One pin joins the two levers and the swinging sieve of a garlic press, and the upper lever and sieve must still turn freely once it is fixed. Along its axis, from the middle of the hinge, it passes a near ear from z = 11 to 8.8 with a 4.1 mm hole, a fork 17.1 mm wide with 4.1 mm holes, a hub with a 4.2 mm hole, and a far ear from z = −8.8 to −11 with a 3.4 mm hole. The ears have flat seats, 5.4 mm across on the near one and 7.4 mm on the far one. A hard squeeze on food 21 mm out loads the pin with 1,180 N, shared by the two planes between fork and ears; it is wet with garlic juice at every use, and 100,000 are needed a year.

Juice and washing call for stainless steel, here 304, cold headed from wire.

A plain rivet squeezed over both ears could pinch the fork. This one has a 4 mm shank that ends in a shoulder at the far ear's inner face. A 3.3 mm tenon goes on through that ear. Its end has a bore of 2.3 mm, which leaves a 0.5 mm wall that rolls over easily. The rolled tail clamps the 2.2 mm ear against the shoulder, so the distance between the ears stays as cast.

The tenon is the thinnest section in shear: 1,180 / 2 = 590 N on 8.6 mm² is 69 MPa, which is low for this steel.

The domed head is 5.2 mm across and 1.2 mm high, and fits the near seat. The tail stands only 0.65 mm proud.

The model, in CadQuery:

```python
"""Rivet. As set: a domed head on one ear, and the hollow end of its tenon rolled over on the other."""

import math

import cadquery as cq

EARS_HALF = 8.8
RIVET_D = 4
TENON_D = 3.3
SHOULDER_Z = -EARS_HALF
RIVET_HEAD_D, RIVET_HEAD_H = 5.2, 1.2
SEAT_Z = 11
TAIL_H, TAIL_BORE, TAIL_DEPTH = 0.65, 2.3, 0.8  # the hollow tail, rolled over, and its bore below the seat

r, tenon, rim, bore = RIVET_D / 2, TENON_D / 2, RIVET_HEAD_D / 2, TAIL_BORE / 2
floor = TAIL_DEPTH - SEAT_Z
top = SEAT_Z + RIVET_HEAD_H
dome_r = (rim**2 + RIVET_HEAD_H**2) / (2 * RIVET_HEAD_H)
half_angle = math.asin(rim / dome_r) / 2

result = (
    cq.Workplane("XZ")
    .moveTo(0, top)
    .threePointArc(
        (dome_r * math.sin(half_angle), top - dome_r * (1 - math.cos(half_angle))),
        (rim, SEAT_Z),
    )
    .lineTo(r, SEAT_Z)
    .lineTo(r, SHOULDER_Z)
    .lineTo(tenon, SHOULDER_Z)
    .lineTo(tenon, -SEAT_Z)
    .lineTo(rim, -SEAT_Z)
    .threePointArc(((rim + bore) / 2, -SEAT_Z - TAIL_H), (bore, -SEAT_Z))
    .lineTo(bore, floor)
    .lineTo(0, floor)
    .close()
    .revolve(360, (0, 0, 0), (0, 1, 0))
)
```
